This shelf separates a utility's sealed meter compartment from the breaker compartment below, and holds the hasp and lock bracket against prying. From the bay's centre line, the shelf's top and the inside of the cabinet's back, the bay's walls stand at x = -100.5 and 108 mm; 5 mm pegs on the back at x = ±87, 9.5 mm up; gutters 28 mm wide at x = ±105, from 131 mm out; the 40 mm hasp at x = 0 and the 26 mm bracket at x = 68, both on top near the front. Two live straps, 42 x 3 mm, pass down at x = ±36.5, 86.5 mm out, 9.5 mm or more from earthed metal, through an insulating plate screwed at x = ±80; in front, the lower cover's face is 150.5 mm out with its top edge 22.5 mm down, to be trapped by 5 mm, behind an upper cover's skirt 154 mm out; 8,000 a year.

Besides parting two compartments, the shelf has to trap the lower cover's top edge. It is 1.5 mm galvanised steel, cut in a die, which 8,000 a year justifies, and folded on the brake.

- **Edges:** Side flanges turn down 16 mm for spot welds to the walls. The back flange turns up 18 mm, and its 5.4 mm holes fit over the pegs.
- **Front rail:** It turns down, steps outward and ends 27.5 mm below the top. So it overlaps the lower cover by 5 mm, with 1.2 mm between them, and stays 0.8 mm inside the upper cover's skirt. It is 180 mm wide, which leaves 1 mm to each gutter.
- **Strap window:** The two straps span 115 mm. A window of 142 x 29 mm leaves 13.5 mm beside them and 13 mm in front and behind, more than the 9.5 required.
- **Plate screws:** Two 3.8 mm pilot holes, 160 mm apart, take tapping screws.

CAD program (CadQuery, mm):

```python
"""Barrier, as it stands in the cabinet: x to the right, y up from the shelf's top, z out from the inside of the back."""

import math

import cadquery as cq

DEPTH = 152
SHEET = 1.5
BEND = 2
FLANGE = 16
PLAY = 0.3
HALF = SHEET / 2
CORNER = BEND + SHEET
FACE_H = DEPTH - SHEET
LIP_H = FACE_H - SHEET - PLAY
JOGGLE_H = 123
SIDE_FLANGE_H = (6, JOGGLE_H - 3)
PLAIN_W = 204
GAP = 6
PILOT = 3.8
PEG_HOLE = 5.4
GUTTER_W = 28
GUTTER_H = 131
SHELF_Y, BARRIER_PEG_Y, PEG_X = 362.5, 372, 87
THROAT_SCREW_X = 80
THROAT_WINDOW = (142, 29)
SKIRT_Y = 335
STEP_Y = 345
STRAP_T = 3
STAB_H = 85


def fold(outline, half_width, inner, outer):
    """Bent sheet along x from its sharp (y, z) outline, with the inner and outer corners of its bends."""
    sheet = (
        cq.Workplane("YZ", origin=(-half_width, 0, 0))
        .polyline(outline)
        .close()
        .extrude(2 * half_width)
    )
    for corners, r in ((inner, BEND), (outer, CORNER)):
        edges = [
            sheet.edges("|X").edges(cq.selectors.NearestToPointSelector((0, y, z))).val()
            for y, z in corners
        ]
        sheet = sheet.newObject(edges).fillet(r)
    return sheet


width = PLAIN_W
beyond = GAP

left, right, rail = SHEET - width / 2, width / 2 + beyond, (width + GAP - GUTTER_W) / 2 - 1
step, lip = STEP_Y - SHELF_Y, FACE_H + 4 * PLAY + HALF
middle = (left + right) / 2

# level plate with its side flanges
side_h = SIDE_FLANGE_H[1] - SIDE_FLANGE_H[0]
inside = (
    cq.Workplane("XY", origin=(middle, -SHEET - FLANGE / 2, SIDE_FLANGE_H[0]))
    .rect(right - left - 2 * SHEET, FLANGE)
    .extrude(side_h)
    .edges("|Z and >Y")
    .fillet(BEND)
)
shelf = (
    cq.Workplane("XY", origin=(middle, -FLANGE / 2, SIDE_FLANGE_H[0]))
    .rect(right - left, FLANGE)
    .extrude(side_h)
    .edges("|Z and >Y")
    .fillet(CORNER)
    .cut(inside)
)

# foot with the peg holes
foot = fold(
    [(FLANGE + 2, 0), (-SHEET, 0), (-SHEET, 10), (0, 10), (0, SHEET), (FLANGE + 2, SHEET)],
    PEG_X + 7,
    inner=[(0, SHEET)],
    outer=[(-SHEET, 0)],
)

# joggled rail, turned down along the front
low_y, high_y = step + 4.5, step - 2.5
slope = math.atan2(lip - (LIP_H - HALF), low_y - high_y)
miter = HALF * math.tan(slope / 2)
low_top, low_under = (low_y + miter, LIP_H), (low_y - miter, LIP_H - SHEET)
high_top, high_under = (high_y + miter, lip + HALF), (high_y - miter, lip - HALF)
top = fold(
    [
        (-SHEET, 100),
        (0, 100),
        (0, LIP_H),
        low_top,
        high_top,
        (SKIRT_Y - SHELF_Y, lip + HALF),
        (SKIRT_Y - SHELF_Y, lip - HALF),
        high_under,
        low_under,
        (-SHEET, LIP_H - SHEET),
    ],
    rail,
    inner=[(-SHEET, LIP_H - SHEET), low_top, high_under],
    outer=[(0, LIP_H), low_under, high_top],
)

# fills the front corners
filler = (
    cq.Workplane("XZ")
    .center(middle, GUTTER_H - 12.5)
    .rect(right - left - 2 * CORNER - 1, 20)
    .extrude(SHEET)
)
shelf = shelf.union(foot).union(top).union(filler)

throat = (
    cq.Workplane("XZ", origin=(0, SHEET, STAB_H + STRAP_T / 2))
    .rect(*THROAT_WINDOW)
    .extrude(3 * SHEET)
    .edges("|Y")
    .fillet(4)
)
pilots = (
    cq.Workplane("XZ", origin=(0, SHEET, STAB_H + STRAP_T / 2))
    .pushPoints([(x, 0) for x in (-THROAT_SCREW_X, THROAT_SCREW_X)])
    .circle(PILOT / 2)
    .extrude(3 * SHEET)
)
peg_holes = (
    cq.Workplane("XY", origin=(0, 0, -SHEET))
    .pushPoints([(x, BARRIER_PEG_Y - SHELF_Y) for x in (-PEG_X, PEG_X)])
    .circle(PEG_HOLE / 2)
    .extrude(3 * SHEET)
)

result = shelf.cut(throat).cut(pilots).cut(peg_holes)
```
